Twelve a year are needed of the hinge on which a rover's wishbone swings, up and down through 30°.

- Fixed side: two ears, each 8 mm thick, outer faces 40 mm apart, with reamed holes of 4.05 mm in line.
- Moving side: the wishbone's two legs, each 7 mm wide, lie outside the ears with 0.3 mm of play. Their bores are 4.1 mm. Some wishbones are nylon, some aluminium.
- Load: 300 N across the hinge, shared by the two legs.
- The hinge works ungreased in mud and wet grass.
- It must come out with simple tools when a wishbone is changed, and must not work its way out by itself.

The holes call for a 4 mm pin, and bright stainless bar already has that size and finish. So I use 303, face it to length and cut two grooves. It doesn't rust in the bores, and nothing needs grinding.

Each leg puts 150 N on the pin, 3.8 mm outside the ear's face. That bends it with 570 N mm, or 91 MPa on a 4 mm section, which 303 bears.

Clips in grooves at both ends hold it, so there is no head to turn and either end can go in first. The grooves start 27.6 mm from the middle: half the ears' 40 mm, plus a 7 mm leg and play on both its sides. They are 3.2 mm in diameter and 0.65 mm wide for a 0.6 mm clip. They lie outside the legs, where the pin isn't bent. At 59 mm overall, 1.25 mm of bar remains beyond each groove.

The part in build123d (millimetres):

```python
"""Arm pin."""

from build123d import *

BULKHEAD_W = 40
ARM_LEG = 7
ARM_PLAY = 0.3
ARM_PIN_D, ARM_PIN_LENGTH, ARM_GROOVE_D, ARM_CLIP_T = 4, 59, 3.2, 0.6
ARM_CLIP_AT = BULKHEAD_W / 2 + ARM_LEG + 2 * ARM_PLAY
CUT = Mode.SUBTRACT


def turned(profile, plane=Plane.XY, mode=Mode.ADD):
    """Revolves (radius, height) about the plane's normal."""
    with BuildSketch(Plane(plane.origin, plane.x_dir, -plane.y_dir)) as half:
        with BuildLine():
            Polyline(*profile, close=True)
        make_face()
    revolve(half.sketch, Axis(plane.origin, plane.z_dir), mode=mode)


def chamfered(d, start, end, lead=0.3):
    return [(0, start), (d / 2 - lead, start), (d / 2, start + lead), (d / 2, end - lead), (d / 2 - lead, end), (0, end)]


ARM_GROOVES = [sorted((s * ARM_CLIP_AT, s * (ARM_CLIP_AT + ARM_CLIP_T + 0.05))) for s in (1, -1)]  # DIN 6799

with BuildPart() as p:
    turned(chamfered(ARM_PIN_D, -ARM_PIN_LENGTH / 2, ARM_PIN_LENGTH / 2))
    for start, end in ARM_GROOVES:
        turned([(ARM_GROOVE_D / 2, start), (ARM_PIN_D, start), (ARM_PIN_D, end), (ARM_GROOVE_D / 2, end)], mode=CUT)

result = p.part
```
